Sixteen of a walking robot's joints need a carrier that holds the servo and, at fourteen of them, gives the moving yoke a second pivot behind it.

Measure from the servo: lengthwise from its middle, and backward from the underside of its ears.

- Case 40.4 × 20 mm, reaching 26.7 mm back. Ears 54.5 mm long, with four holes at 49.5 × 10 mm for M3.
- The output is 10 mm from the middle, toward either end.
- An M3 pivot stud in line with the output; its seat is 32 mm back.
- Along one long side, neighbours bolt on by an 8 mm bore and four M3 screws on a 14 mm circle: 8 mm back at 10 mm to either side, and 18 mm back at the middle. Screw heads on the servo's side are 0.8 mm high.
- A sole plate uses four M3 screws instead, 47 mm apart, 8 and 18 mm back.
- A neighbour may also bolt to the rear, on the 14 mm circle round the unused pivot place.
- Stall torque 1.27 N m. 4,800 a year.

One piece of 2 mm 5052-H32 does it: a base beside the servo, a back wall for the pivot and two tabs for the ears. It is laser-cut, bent up and anodised.

The output axis lies 13 mm above the base's outside: 10 mm of half case, 2 mm of sheet and a 1 mm gap that takes the 0.8 mm screw heads. The tabs stand 41 mm apart, which clears the case by 0.3 mm a side. At stall each ear pushes with 1.27 / 0.0495 = 26 N, in the plane of its tab, where sheet is stiff.

The front patterns have a screw hole 1 mm short of the tabs' outer face. A tongue between the tabs therefore runs on to 5 mm past that face and leaves 4.4 mm of metal beyond that hole. Slots 2 mm wide part it from the tabs.

The back wall has a 4.2 mm hole for an M3 clinch nut at both output places, so one shape serves left and right. These and the holes beside the bends are drilled in one jig after bending.

CAD program (CadQuery, mm):

```python
"""Servo cradle: x from the servo's middle, y forward from the back wall's outside, z up from the base's outside.
The underside of the ears is at y = 32, so what lies 8 mm back is at y = 24."""

import cadquery as cq

T = 2  # sheet
BEND_R = 2  # inside radius, the least that the sheet bears
BORE = 8  # middle hole of the pattern
PCD = 14  # circle of the pattern's four screws
HOLE = 3.2  # close clearance for M3
CRADLE_L, CRADLE_W, CRADLE_H = 58, 37, 25.5
AXIS_H = 13  # output axis over the base
OUTPUT_X = 10  # output axis from the middle; it may lie toward either end
WALL_L, WALL_R = 41, 8  # back wall and its corners
WING_Y = 6  # the base widens here
TAB_Y = 32  # the servo's ears lie on this face
TAB_GAP = 41  # between the two tabs
RELIEF = 2  # slot between tab and tongue
CORNER_R = 2
FRONT_ROW, BACK_ROW = 24, 14  # two patterns in front, one behind
END_HOLES = 47  # pitch of the holes in the wings
CLINCH_HOLE = 4.2  # for an M3 self-clinching nut
EAR_X, EAR_Y = 49.5, 10  # pitch of the standard servo's four ear holes


def pattern_screws(places):
    """The screw holes of the brackets' hole pattern, at each of the places."""
    r = PCD / 2
    return [(x + dx, y + dy) for x, y in places for dx, dy in ((r, 0), (0, r), (-r, 0), (0, -r))]


def channel():
    """A U of sheet, its base on z = 0."""
    outside = (
        cq.Workplane("XY")
        .box(CRADLE_L, TAB_Y, CRADLE_H, centered=(True, False, False))
        .edges("|X and <Z")
        .fillet(BEND_R + T)
    )
    inside = (
        cq.Workplane("XY")
        .box(CRADLE_L, TAB_Y - 2 * T, CRADLE_H, centered=(True, False, False))
        .edges("|X and <Z")
        .fillet(BEND_R)
        .translate((0, T, T))
    )
    return outside.cut(inside)


def cradle_base():
    """The cradle's base, without the bends to wall and tabs."""
    tongue = TAB_GAP / 2 - RELIEF
    right = [
        (WALL_L / 2, 0),
        (WALL_L / 2, WING_Y),
        (CRADLE_L / 2, WING_Y),
        (CRADLE_L / 2, TAB_Y),
        (tongue, TAB_Y),
        (tongue, CRADLE_W),
    ]
    left = [(-x, y) for x, y in reversed(right)]
    places = [(-OUTPUT_X, FRONT_ROW), (OUTPUT_X, FRONT_ROW), (0, BACK_ROW)]
    return (
        cq.Workplane("XY")
        .polyline(right + left)
        .close()
        .extrude(T)
        .edges("|Z")
        .filter(lambda e: e.Center().y > TAB_Y + 1 or abs(e.Center().y - WING_Y) < 0.1)
        .fillet(CORNER_R)
        .pushPoints([(s * (TAB_GAP - RELIEF) / 2, TAB_Y) for s in (-1, 1)])
        .slot2D(2 * bend + RELIEF, RELIEF, 90)
        .cutBlind(T)
        .pushPoints(places)
        .circle(BORE / 2)
        .cutBlind(T)
        .pushPoints(pattern_screws(places) + WING_HOLES)
        .circle(HOLE / 2)
        .cutBlind(T)
        .pushPoints([(0, bend / 2)])
        .rect(WALL_L, bend)
        .cutBlind(T)
        .pushPoints([(x, TAB_Y - bend / 2) for x in TAB_XS])
        .rect(TAB_L, bend)
        .cutBlind(T)
    )


def cradle_wall():
    places = [(-OUTPUT_X, AXIS_H), (OUTPUT_X, AXIS_H)]
    return (
        cq.Workplane("XZ")
        .pushPoints([(0, CRADLE_H / 2)])
        .rect(WALL_L, CRADLE_H)
        .extrude(-bend)
        .edges("|Y and >Z")
        .fillet(WALL_R)
        .pushPoints(places)
        .circle(CLINCH_HOLE / 2)
        .cutBlind(-bend)
        .pushPoints(pattern_screws(places))
        .circle(HOLE / 2)
        .cutBlind(-bend)
    )


def cradle_tabs():
    return (
        cq.Workplane("XZ", origin=(0, TAB_Y, 0))
        .pushPoints([(x, CRADLE_H / 2) for x in TAB_XS])
        .rect(TAB_L, CRADLE_H)
        .extrude(bend)
        .edges("|Y and >Z")
        .fillet(CORNER_R)
        .pushPoints([(x, AXIS_H + y) for x, y in EAR_HOLES])
        .circle(HOLE / 2)
        .cutBlind(bend)
    )


WING_HOLES = [(s * END_HOLES / 2, y) for s in (-1, 1) for y in (BACK_ROW, FRONT_ROW)]
EAR_HOLES = [(a * EAR_X / 2, b * EAR_Y / 2) for a in (-1, 1) for b in (-1, 1)]
TAB_L = (CRADLE_L - TAB_GAP) / 2
TAB_XS = [s * (CRADLE_L + TAB_GAP) / 4 for s in (-1, 1)]

bend = T + BEND_R
folds = cradle_wall().union(cradle_tabs()).intersect(channel())

result = cradle_base().union(folds)
```
